Splash must not get into the room that holds a gripper's motor and controller. The room is closed by a screwed-on base, and this part seals that joint.

The joint face is flat, with its centre as datum. It is 93 mm long in X and 29 mm wide toward the ends, where the corners are bevelled by 3 mm in X and 2 mm in Y. Between X ±32.3 it widens: 35 mm at those edges, sloping up to 51 mm over X ±21.7. Two openings must stay clear: 45 × 46.6 mm for the motor's flange, and 60 × 19 mm for the board and its wires.

Four metal stops, 6 mm across, at X ±27.8, Y ±15.3, hold the faces 0.65 mm apart. M3 screws pass through them. The stops must carry the gripper's loads, so the seal may take only a small share of the screws' pull. It meets oil and coolant, and the base comes off for service. 600 a year.

The stops fix the gap at 0.65 mm, so the free choices are thickness and softness. I take 1 mm of closed-cell nitrile sponge, squeezed by 35%. Solid rubber hardly changes volume, and on lands this wide it could hold the faces off their stops. Sponge closes its own cells instead, so the screws clamp metal on metal.

Nitrile stands the oil, and closed cells don't soak up coolant. An adhesive back keeps the gasket on the base when it comes off.

The outline follows the joint face, with both openings merged into one and a 6 mm hole round each stop. Beside the motor opening only about 2 mm of land is left. That is narrow for a steel-rule die, so the sheet is cut by water jet. A laser is ruled out: nitrile sponge is commonly blended with PVC, which gives off toxic, corrosive hydrogen chloride when it burns.

The part in build123d (millimetres):

```python
"""Base gasket. Soft sponge: the base screws draw the base onto its metal stops, which carry the gripper."""

from functools import cache
from math import atan2, cos, tan
from build123d import *

BODY_Y, PANEL_Y = 14.5, 25.5
FOOT_X, WAIST_X, NOSE_Z = 46.5, 30, 131.7
BODY_SIDE = [(FOOT_X, 39, 10), (WAIST_X, 58.5, 10), (WAIST_X, 83, 10), (43.7, 96.8, 5.5), (18.6, NOSE_Z, 10)]  # x, z, radius
BEVEL_W, BEVEL_H, BLEND = 3, 2, 1
PANEL_X, PANEL_FOOT_X, PANEL_FLAT_X = 25.5, 32.3, 21.7
PANEL_HEAD = [(PANEL_X, 90.6, 10), (0, 110.2, 12)]
PANEL_STEP = [(PANEL_FOOT_X, 27, 8), (PANEL_X, 35, 8)]
PANEL_BEVEL_W, PANEL_BEVEL_H = 12, 9
GASKET_T = 1
STOP_D = 6
BAY = [(30, 9.5, 2.2), (24, 9.5, 2), (10.5, 23, 4)]  # a quarter of the board's bay
BASE_SCREW = (27.8, 15.3)
CORNER_R = 3.2
CUP_FLATS, CUP_FLANGE_GAP = (22.3, 23.1), 0.2  # they leave the base gasket a land of 2 all round


def rounded(corners):
    """A polygon of (x, y) or (x, y, corner radius)."""
    with BuildSketch(mode=Mode.PRIVATE) as sketch:
        Polygon(*[c[:2] for c in corners], align=None)
        for x, y, radius in (c for c in corners if len(c) == 3):
            fillet(sketch.vertices().sort_by_distance((x, y, 0))[0], radius)
    return sketch.sketch


def both_sides(half):
    """The corners of a right half, followed by those of the left."""
    return [*half, *[(-c[0], *c[1:]) for c in reversed(half) if c[0]]]


def four(x, y):
    return [(x, y), (-x, y), (-x, -y), (x, -y)]


def body_outline(bottom=0):
    return rounded(both_sides([(FOOT_X, bottom), *BODY_SIDE]))


def panel_outline(bottom=0):
    return rounded(both_sides([(PANEL_FOOT_X, bottom), *PANEL_STEP, *PANEL_HEAD]))


def panel_head(half_width, bottom):
    """The panel's pointed outline without its foot, grown or shrunk to a half width."""
    grow = half_width - PANEL_X
    (_, shoulder, r0), (_, peak, r1) = PANEL_HEAD
    pitch = atan2(peak - shoulder, PANEL_X)
    peak += grow / cos(pitch)
    return both_sides([(half_width, *bottom), (half_width, peak - half_width * tan(pitch), r0 + grow), (0, peak, r1 + grow)])


def level_edges(part, *heights):
    """The edges that run round the body at these heights above its middle plane."""
    return [e for e in part.edges() if e.center().Z > 1e-3 and any(all(abs((e @ t).Y - y) < 1e-4 for t in (0, 0.5, 1)) for y in heights)]


@cache
def half_skin():
    """The front half of the body, solid."""
    with BuildPart(mode=Mode.PRIVATE) as panel:
        extrude(Plane.XZ * rounded(panel_head(PANEL_FLAT_X + PANEL_BEVEL_W, (0,))), -PANEL_Y)
        chamfer(level_edges(panel, PANEL_Y), PANEL_BEVEL_W, PANEL_BEVEL_H, reference=panel.faces().sort_by(Axis.Y)[-1])
        fillet(level_edges(panel, PANEL_Y), BLEND)
        extrude(Plane.XZ * panel_outline(), -PANEL_Y, mode=Mode.INTERSECT)
    with BuildPart(mode=Mode.PRIVATE) as skin:
        extrude(Plane.XZ * body_outline(), -BODY_Y)
        chamfer(level_edges(skin, BODY_Y), BEVEL_W, BEVEL_H, reference=skin.faces().sort_by(Axis.Y)[-1])
        fillet(level_edges(skin, BODY_Y, BODY_Y - BEVEL_H), BLEND)
        rim = level_edges(skin, BODY_Y)
        add(panel.part)
        fillet([e for e in level_edges(skin, BODY_Y) if all((e @ 0.5 - r @ 0.5).length > 1e-3 for r in rim)], BLEND)
    return skin.part


@cache
def foot_section():
    half = half_skin().faces().sort_by(Axis.Z)[0]
    with BuildSketch(mode=Mode.PRIVATE) as sketch:
        add([half, half.rotate(Axis.Z, 180)])
    return sketch.sketch


def flange_recess():
    return rounded([(x, y, CORNER_R) for x, y in four(*[half + CUP_FLANGE_GAP for half in CUP_FLATS])])


with BuildPart() as gasket:
    with BuildSketch():
        add(foot_section())
        add(flange_recess(), mode=Mode.SUBTRACT)
        RectangleRounded(2 * BAY[0][0], 2 * BAY[0][1], BAY[0][2], mode=Mode.SUBTRACT)
        with Locations(*four(*BASE_SCREW)):
            Circle(STOP_D / 2, mode=Mode.SUBTRACT)
    extrude(amount=GASKET_T)

result = gasket.part
```
